Water jets strike the joint between a servo motor's rear shield and its encoder housing. Design the seal for it.

Both castings have the same outline: an 85 mm square whose corners step in from (42.5, 27) to (28.7, 28.7), with 5 mm radii on the lobes and 7 mm in the hollows. Inside the joint a land 78.6 mm across holds the castings exactly 0.8 mm apart. From the centre, M4 screws pass at (±37.5, ±22.5), and 5 mm dowels at (22.5, -37.5) and (-22.5, 37.5). The seal is threaded over the dowels by hand.

The joint runs at up to about 90 °C, with some oil mist. It is static and is opened only for service. 6,000 a year.

A flat joint with a fixed gap suits a sheet gasket, cut in one stroke of a steel-rule die. NBR stands the oil mist and about 100 °C.

The sheet is 1 mm thick, so the 0.8 mm gap squeezes it by 20%, however hard the screws are pulled. Its outline follows the castings. The 79 mm bore clears the land by 0.2 mm all round and leaves 3 mm of rubber along the flats. The narrowest place is 1.7 mm, between a hole and the bore.

There are eight 5 mm holes, one in every lobe, though only six have something passing through. With all eight alike, the gasket fits whichever way it is turned or flipped. The dowels fill their holes and hold it in place until the housing is on.

CAD program (OpenSCAD, mm):

```openscad
// Housing gasket.

$fn = 96;

FRAME = 85;
HALF = FRAME / 2;
STEP_LIP = 27;
STEP_ROOT = 28.7;
LOBE_R = 5;
STEP_R = 7;
LOBE_OUT = 37.5;
LOBE_SIDE = 22.5;
SCREW_LOBES = [for (i = [1, -1], j = [1, -1]) [i * LOBE_OUT, j * LOBE_SIDE]];
DOWEL_LOBES = [[LOBE_SIDE, -LOBE_OUT], [-LOBE_SIDE, LOBE_OUT]];
SPARE_LOBES = [[LOBE_SIDE, LOBE_OUT], [-LOBE_SIDE, -LOBE_OUT]];
GASKET_FREE = 1;
DOWEL_D = 5;
GASKET_BORE = 79;

function turned(p, angle) = [
    p.x * cos(angle) - p.y * sin(angle),
    p.x * sin(angle) + p.y * cos(angle)
];

// The body's section, with its lobes and steps rounded.
module body_section() {
    step = [[HALF, STEP_LIP], [STEP_ROOT, STEP_ROOT], [STEP_LIP, HALF]];
    offset(r = LOBE_R) offset(delta = -LOBE_R)
        offset(r = -STEP_R) offset(delta = STEP_R)
            polygon([for (k = [0:3], corner = step) turned(corner, 90 * k)]);
}

module gasket() {
    linear_extrude(GASKET_FREE)
        difference() {
            body_section();
            circle(d = GASKET_BORE, $fn = 240);
            for (p = concat(SCREW_LOBES, DOWEL_LOBES, SPARE_LOBES))
                translate(p) circle(d = DOWEL_D);
        }
}

gasket();
```
